Neck and shoulder of our robot each have a slow belt drive, and this is its large pulley: two a year. It turns three times slower than a flanged 20-tooth HTD 5M pinion 81 mm away, with a belt 9 mm wide. At most 7.2 Nm goes through it.

It slides on a 25 mm shaft. Take its inner face, which rests on a 31 mm sleeve, as zero. A locknut, 38 mm across, presses on the other end at 22 mm. The shaft has a flat from 13 to 19 mm, 11.5 mm from its axis.

A fixed plate faces the pulley 13 mm away. On a 39 mm radius it carries rubber buffers 9 mm high and reed switches 7.5 mm high. At mid-travel the two buffers stand 76° either side of the shaft's flat, and the two switches 67° either side of the point opposite. The pulley must strike the buffers at the ends of travel and trip the switches without touching them.

Three to one from 20 teeth makes 60, and so an outside diameter of 94.4 mm. At 7.2 Nm the belt pulls 7.2 ÷ 0.0477 = 150 N, little for aluminium, so I turn it from 6061. Hub, rim and bore come from one chucking and run true; the sixty grooves are milled afterwards. Sharp edges at the rim would wear the roots of the belt's teeth, so I round them by 0.4 mm, about as HTD 5M has them. An HTD 5M form cutter leaves this radius as it mills the groove.

The rim is 12 mm wide for the 9 mm belt and has no flanges, because the pinion's guide it. A 42 mm hub fills the other 10 mm up to the locknut, which clamps the pulley against the sleeve. An M5 set screw at 16.5 mm bears on the shaft's flat and fixes the angle.

On the 39 mm radius there are two seats. One, on the set screw's side, takes a 5 mm dowel that stands 8 mm proud and meets the buffers over 4 mm of their height. Opposite, a magnet sits 1 mm deep and stands 2 mm out, 3.5 mm short of the switches.

CAD program (build123d, mm):

```python
"""Joint pulley. Its inner face, the brief's zero, is at z = -78 here, and the locknut's end at z = -100."""

import math
from build123d import *

HEAVY = 4
PIN_GRIP = 0.02  # off a dowel's reamed hole
EASE = 0.5
JOINT_BEARING = (25, 47, 12, 32, 32.6)  # a 6005 on the same shaft; its bore, 25, is the pulley's too
BARREL_L = 62
SENSOR_HUB_L = 16
BELT_PITCH = 5
BELT_LINE = 0.57
PULLEY_TEETH, PINION_TEETH = 60, 20
PULLEY_W, PULLEY_HUB, PULLEY_HUB_L = 12, 42, 10
GROOVE_W, GROOVE_DEPTH = 3.2, 2.2
GROOVE_EDGE = 0.4  # radius of the grooves' edges at the rim, which spares the roots of the belt's teeth
PULLEY_R, PINION_R = (teeth * BELT_PITCH / 2 / math.pi - BELT_LINE for teeth in (PULLEY_TEETH, PINION_TEETH))
PULLEY_Z = -BARREL_L - SENSOR_HUB_L
LOCKNUT_Z = PULLEY_Z - PULLEY_W - PULLEY_HUB_L
SET_SCREW_Z = LOCKNUT_Z + 5.5
TRIP_R = 39
STRIKER = (5, 16)
MAGNET, MAGNET_SUNK = (6, 3), 1


def spot(point, way, across=None):
    """A place whose z points along way."""
    return Plane(origin=point, z_dir=way, x_dir=across).location


STRIKER_SPOT, MAGNET_SPOT = Pos(TRIP_R, 0, PULLEY_Z - STRIKER[1] / 2), Pos(-TRIP_R, 0, PULLEY_Z - MAGNET_SUNK)


def turned(outline):
    """A round piece about z, from its half section as (diameter, z)."""
    with BuildPart() as piece:
        with BuildSketch(Plane.XZ):
            Polygon(*((d / 2, z) for d, z in outline), align=None)
        revolve(axis=Axis.Z)
    return piece.part


def holes(places, d, depth=2 * HEAVY + 2):
    """Round holes centred on these places, in the piece that is being built."""
    with Locations(*places):
        Cylinder(d / 2, depth, mode=Mode.SUBTRACT)


def rod(d, z0, z1, mode=Mode.ADD, at=Pos()):
    with Locations(at * Pos(0, 0, (z0 + z1) / 2)):
        Cylinder(d / 2, abs(z1 - z0), mode=mode)


SHANK = JOINT_BEARING[0]
PULLEY_OUTSIDE = [(PULLEY_HUB - 2 * EASE, LOCKNUT_Z), (PULLEY_HUB, LOCKNUT_Z + EASE), (PULLEY_HUB, PULLEY_Z - PULLEY_W),
    (2 * PULLEY_R, PULLEY_Z - PULLEY_W)]
PULLEY_BORE, MAGNET_SEAT = [(SHANK + 2 * EASE, LOCKNUT_Z), (SHANK, LOCKNUT_Z + EASE), (SHANK, PULLEY_Z)], MAGNET[0] + 0.1


def belt_grooves(radius, teeth, z0, z1):
    """The round-bottomed grooves of an HTD 5M pulley."""
    with BuildSketch(Plane.XY.offset(z0)) as grooves:
        with PolarLocations(radius - GROOVE_DEPTH + GROOVE_W, teeth):
            SlotOverall(2 * GROOVE_W, GROOVE_W)
    extrude(grooves.sketch, z1 - z0, mode=Mode.SUBTRACT)


with BuildPart() as pulley:
    add(turned([*PULLEY_OUTSIDE, (2 * PULLEY_R, PULLEY_Z), (SHANK + 2 * EASE, PULLEY_Z), (SHANK, PULLEY_Z - EASE), *PULLEY_BORE[1::-1]]))
    belt_grooves(PULLEY_R, PULLEY_TEETH, PULLEY_Z - PULLEY_W, PULLEY_Z)
    fillet([edge for edge in pulley.edges().filter_by(Axis.Z)
        if math.hypot(edge.center().X, edge.center().Y) > PULLEY_R - GROOVE_EDGE / 2], GROOVE_EDGE)
    rod(5, 0, PULLEY_HUB, Mode.SUBTRACT, spot((0, 0, SET_SCREW_Z), (1, 0, 0)))
    holes([STRIKER_SPOT], STRIKER[0] - PIN_GRIP, 2 * PULLEY_W)
    rod(MAGNET_SEAT, 0, MAGNET[1], Mode.SUBTRACT, MAGNET_SPOT)

result = pulley.part
```
